A driverless pallet truck needs a cover for its left front corner, between front panel and side panel. Coordinates in mm: x from the centre line (left is negative), y from the front, z from the floor.

- The face runs from x = −221, y = 41 to the corner at x = −512, y = 164.5.
- At the inner end, three M5 screw heads, 8.5 across and 5 high, stand out to the left from the front panel's flange at y = 55, z = 260, 510 and 760. They should locate the cover.
- At the corner a post behind the face has five M5 threads, 11.1 in from the corner along the face, from z = 423 at 75 pitch.
- The roof's underside allows a top edge at z = 804 inside and 839 at the corner.
- The frame's skirt rises over a scanner and closes the lower outer corner, up to z = 295. Inboard of that corner its upper edge is level at z = 207, and the cover ends above it.
- The face shows 21 pale stripes, 8 wide, from a translucent sheet bonded behind it.
- 20 are needed a year.

Three screw heads that already stand on the neighbouring panel can hold the inner edge, so only the outer edge needs visible screws. A return flange, folded back from the face through 113 degrees, lies against that panel. Its three upright slots, 13 x 9 mm, slip sideways over the 8.5 mm heads: close fore and aft, free in height.

The cover is 2 mm DC01, laser cut, folded once and powder coated. The laser cuts the 21 stripes as open slots at 19 mm pitch, tilted 5.5 degrees. The lowest four get shorter, because the bottom corner, which the skirt closes, is cut away from 110 mm inboard up to 295 mm high.

Five 5.5 mm holes take the corner screws. Between them the edge stands back 2.5 mm, with a 5 mm tongue left at each screw.

The part in build123d (millimetres):

```python
"""Left cheek, drawn as the right one and mirrored. Its origin is the outer corner at floor height:
X runs along the face to the inner end, Y back from the face, Z up."""

from collections import defaultdict
from math import cos, radians, tan
from build123d import *

HALF = 515
SKIN, SLOT_W = 2, 8
WING_FOOT_Z = 224
CHEEK_ANGLE, CHEEK_CORNER, CHEEK_TOP_Z = 23, (512, 164.5), (804, 839)
CHEEK_FOOT_Z, CHEEK_CUT = 215, (110, 295)  # lower edge; length and height of the corner over the scanner
CHEEK_SLOTS, CHEEK_SLOT_START, CHEEK_SLOT_PITCH, CHEEK_SLOT_RISE = [237] * 17 + [203, 170, 136, 103], (-278, 711), 19, 5.5
SEAM_SCREW_Z, SEAM_SCREW_IN = [423 + 75 * k for k in range(5)], 13
SEAM_GAP, SEAM_TONGUE = (2.5, 412, 736), 5
FLANGE_X, RETURN_Y = 221, 67  # seam and end of the flanges that fix front panel and cheeks
RETURN_SCREW_Y, RETURN_SCREW_Z = 55, (260, 510, 760)
CLEAR = {3: 3.4, 4: 4.5, 5: 5.5, 6: 6.6, 8: 9, 10: 11}  # ISO 273
RIGHT = (1, 0, 0)
FORE = (0, -1, 0)
AFT = (0, 1, 0)
UNDER = (Align.CENTER, Align.CENTER, Align.MAX)


def seat(point, way):
    """The place of a screw or fitting whose head looks that way."""
    return Plane(point, x_dir=AFT if abs(Vector(way).X) > 0.99 else Vector(RIGHT) - Vector(way) * Vector(way).X, z_dir=way).location


def onto(plane, point, way):
    """Where the line from a point meets a plane."""
    point, way = Vector(point), Vector(way)
    return point + way * ((plane.origin - point).dot(plane.z_dir) / way.dot(plane.z_dir))


CHEEK = Pos(*CHEEK_CORNER) * Rot(0, 0, CHEEK_ANGLE)
POST = Pos(onto(Plane.YZ.offset(HALF - SKIN), (CHEEK * Pos(0, SKIN)).position, Plane(CHEEK).x_dir))
SEAM_CHEEK = [Pos(0, 0, z) * POST * Rot(0, 0, CHEEK_ANGLE) * seat((-SEAM_SCREW_IN, -SKIN, 0), FORE) for z in SEAM_SCREW_Z]
RETURN_SEATS = [seat((FLANGE_X, RETURN_SCREW_Y, z), RIGHT) for z in RETURN_SCREW_Z]


def outline(points, radius=0, mode=Mode.ADD):
    """A polygon in the open sketch, with rounded corners."""
    with BuildSketch() as shape:
        Polygon(*[tuple(p)[:2] for p in points], align=None)
        if radius:
            fillet(shape.vertices(), radius)
    face = shape.face()
    add(face if face.normal_at().Z > 0 else -face, mode=mode)


def holes(seats, d, depth, frame=Location()):
    """Round holes down from seats, in a piece that stands at frame."""
    with Locations(*[frame.inverse() * s for s in seats]):
        Cylinder(d / 2, depth, align=UNDER, mode=Mode.SUBTRACT)


def block(size, at=(0, 0, 0), radius=0, mode=Mode.ADD):
    """A box that stands on a point, its upright edges rounded."""
    with BuildSketch(Plane(origin=at)) as plan:
        RectangleRounded(*size[:2], radius) if radius else Rectangle(*size[:2])
    extrude(plan.sketch, amount=size[2], mode=mode)


def fold(t, r, outside, *walls, seam=0.6):
    """Sheet metal from the corners of its outer faces; the first looks toward outside. Each wall hangs on the
    first one that it meets by a bend of inner radius r; its other shared edges are seams."""
    walls = [[Vector(p) for p in wall] for wall in walls]
    edges = lambda wall: list(zip(wall, wall[1:] + wall[:1]))
    normal = lambda wall: sum((a.cross(b) for a, b in edges(wall)), Vector()).normalized()
    if normal(walls[0]).dot(Vector(outside)) < 0:
        walls[0].reverse()

    def shared(one, other):
        for i, (a, b) in enumerate(edges(one)):
            way = (b - a).normalized()
            for j, (c, d) in enumerate(edges(other)):
                start, end = (c - a).dot(way), (d - a).dot(way)
                if max((p - a).cross(way).length for p in (c, d)) < 1e-4 and min(max(start, end), (b - a).length) - max(min(start, end), 0) > 1:
                    return i, j, start < end

    setback, bends = defaultdict(float), []
    for k, wall in enumerate(walls):
        for rank, m in enumerate(m for m in range(k) if shared(walls[m], wall)):
            if shared(walls[m], wall)[2]:
                wall.reverse()
            i, j, _ = shared(walls[m], wall)
            (a, b), n, n2 = edges(walls[m])[i], normal(walls[m]), normal(wall)
            angle, convex = n.get_angle(n2), (b - a).cross(n).dot(n2) > 0
            setback[m, i] = setback[k, j] = (t * convex + (0 if rank else r)) * tan(radians(angle / 2)) + (seam / 2 if rank else 0)
            if not rank:
                bends.append((m, i, k, j, angle, convex))
    flats = []
    for k, wall in enumerate(walls):
        n, ways = normal(wall), [(b - a).normalized() for a, b in edges(wall)]
        lines = [Plane(a + n.cross(w) * setback[k, i], z_dir=n.cross(w)) for i, (a, w) in enumerate(zip(wall, ways))]
        flats.append([onto(lines[i], lines[i - 1].origin, ways[i - 1]) for i in range(len(wall))])
        plane = Plane(wall[0], ways[0], n)
        with BuildSketch(plane) as face:
            outline([plane.to_local_coords(p) for p in flats[k]])
        extrude(face.sketch, amount=-t)
    for m, i, k, j, angle, convex in bends:
        (a, b), (c, d), n = edges(flats[m])[i], edges(flats[k])[j], normal(walls[m])
        way = (b - a).normalized()
        start, end = max(0, (d - a).dot(way)), min((b - a).length, (c - a).dot(way))
        with BuildSketch(Plane(a, way, way.cross(n))) as section:
            outline([(start, -t), (end, -t), (end, 0), (start, 0)])
        revolve(section.sketch, Axis(a - n * (r + t) if convex else a + n * r, n.cross(normal(walls[k]))), angle)


def make_right_cheek():
    width = (CHEEK_CORNER[0] - FLANGE_X) / cos(radians(CHEEK_ANGLE))
    depth = RETURN_Y - (CHEEK * Pos(-width, 0)).position.Y
    end = Vector(-width, 0) + Vector(0, depth).rotate(Axis.Z, -CHEEK_ANGLE)
    with BuildPart() as cheek:
        fold(SKIN, SKIN, FORE,
             [(-width, 0, WING_FOOT_Z), (12 - width, 0, CHEEK_FOOT_Z), (-CHEEK_CUT[0], 0, CHEEK_FOOT_Z), (0, 0, CHEEK_CUT[1]), (0, 0, CHEEK_TOP_Z[1]), (-width, 0, CHEEK_TOP_Z[0])],
             [(-width, 0, WING_FOOT_Z), (end.X, end.Y, WING_FOOT_Z), (end.X, end.Y, CHEEK_TOP_Z[0]), (-width, 0, CHEEK_TOP_Z[0])])
        with BuildSketch(Plane.XZ):
            for k, length in enumerate(CHEEK_SLOTS):
                with Locations(Pos(*CHEEK_SLOT_START) * Pos(0, -k * CHEEK_SLOT_PITCH) * Rot(0, 0, CHEEK_SLOT_RISE) * Pos(length / 2, 0)):
                    SlotOverall(length, SLOT_W)
        extrude(amount=-SKIN, mode=Mode.SUBTRACT)
        gap_ends = [SEAM_GAP[1], *[z + s * SEAM_TONGUE / 2 for z in SEAM_SCREW_Z for s in (-1, 1)], SEAM_GAP[2]]
        for foot, top in zip(gap_ends[::2], gap_ends[1::2]):
            block((2 * SEAM_GAP[0], 2 * SKIN, top - foot), (0, 0, foot), mode=Mode.SUBTRACT)
        holes(SEAM_CHEEK, CLEAR[5], SKIN, CHEEK)
        with BuildSketch(*[Plane(CHEEK.inverse() * at) for at in RETURN_SEATS]):
            SlotOverall(13, 9, rotation=90)  # over the front panel's screw heads
        extrude(amount=SKIN, mode=Mode.SUBTRACT)
    return cheek.part


make = make_right_cheek

with BuildPart() as piece:
    add(make())
    mirror(about=Plane.YZ, mode=Mode.REPLACE)

result = piece.part
```
